This lid closes a 37 kg battery module, which two people carry by handles on it. Another module then stacks on top.

Datum: middle of the module; x right, y back.

- The next module's rim stands round the lid, inner faces at x = ±302 mm, y = ±117, with 45° front bevels.
- M4 screws into the housing: (±53, -108), (±158, -108), (±264, -108), (±293, -79), (±293, 15), (±288, 108), (±172, 108), (±57, 108). A foam gasket lies below.
- Handles: M5 threads at (±277, ±50), screwed from below.
- Four locating cups, 18 mm across, at (±268, ±77).
- Connector shroud, 26 x 120 mm, radius 5, at (235, 0): it floats 0.8 mm each way. A foam ring presses on the lid from 3 mm outside it.
- Load: the module's weight on the handles; no tier stands on the lid.
- IP65, indoors or sheltered.
- 30,000 a year.

Since no tier stands on it, the lid can be a flat 2 mm plate. Its hardest job is carrying: each of the four handle screws lifts 37 × 9.81 / 4 = 91 N. Each sits within 39 mm of a lid screw, so the plate bends little between them.

The plate measures 601 x 231 mm with bevelled front corners. That leaves 1.5 mm to the rim of the module above, which can come down without touching it.

Sixteen 4.5 mm holes, at most 116 mm apart, press the gasket all round. The handle holes are 5.5 mm. The 18.1 mm holes centre the locating cups, which are welded in.

The connector's window leaves 1.6 mm round the shroud, twice its float, so the lid never holds it off centre. It still leaves 1.4 mm of plate inside the foam ring.

DC01 takes the welds for the cups. The lid is pierced and blanked at one stroke, so all holes keep their places to each other, and is powder-coated after welding.

The model, in OpenSCAD:

```openscad
// Module lid.

$fn = 96;

WIDTH = 610;
DEPTH = 240;
BEVEL = 36;
PLATE = 2;
CLEAR_4 = 4.5;
CLEAR_5 = 5.5;
BACK_R = 10;
LID_INSET = 4.5;
SCREW_INSET = 12;
SCREW_X = WIDTH / 2 - SCREW_INSET;
SCREW_Y = DEPTH / 2 - SCREW_INSET;
LID_SCREWS = [for (s = [-1, 1], p = [
    [53, -SCREW_Y], [158, -SCREW_Y], [264, -SCREW_Y], [SCREW_X, -79],
    [SCREW_X, 15], [288, SCREW_Y], [172, SCREW_Y], [57, SCREW_Y]
]) [s * p[0], p[1]]];
HANDLE_X = 277;
HANDLE_SPAN = 100;
HANDLE_SCREWS = [for (x = [-HANDLE_X, HANDLE_X], s = [-1, 1]) [x, s * HANDLE_SPAN / 2]];
POSTS = [for (x = [-268, 268], y = [-77, 77]) [x, y]];
SEAT_D = 18;
CONNECTOR_X = 235;
SHROUD = [26, 120, 5];
FLOAT = 0.8;

// The tower's outline from above, anticlockwise from the rear left corner.
function plan_corners(inset = 0) =
    let (
        x = WIDTH / 2 - inset,
        y = DEPTH / 2 - inset,
        bevel = BEVEL - inset * (2 - sqrt(2))
    )
    [[-x, y], [-x, bevel - y], [bevel - x, -y], [x - bevel, -y], [x, bevel - y], [x, y]];

module plan(inset, front_r) {
    back_r = max(BACK_R - inset, front_r);
    front = plan_corners(inset + front_r);
    back = plan_corners(inset + back_r);
    hull() {
        for (i = [1:4]) translate(front[i]) circle(front_r);
        for (i = [0, 5]) translate(back[i]) circle(back_r);
    }
}

// Rectangle of size [x, y, corner radius], grown all round.
module rounded(size, grow = 0) {
    r = max(size[2] + grow, 0.5);
    offset(r = r)
        square([size[0] + 2 * (grow - r), size[1] + 2 * (grow - r)], center = true);
}

module discs(d, at = [[0, 0]]) {
    for (p = at) translate(p) circle(d = d);
}

module stacking_lid(screws) {
    difference() {
        plan(LID_INSET, 5);
        discs(CLEAR_4, screws);
        discs(SEAT_D + 0.1, POSTS);
        translate([CONNECTOR_X, 0]) rounded(SHROUD, 2 * FLOAT);
    }
}

linear_extrude(PLATE)
    difference() {
        stacking_lid(LID_SCREWS);
        discs(CLEAR_5, HANDLE_SCREWS);
    }
```
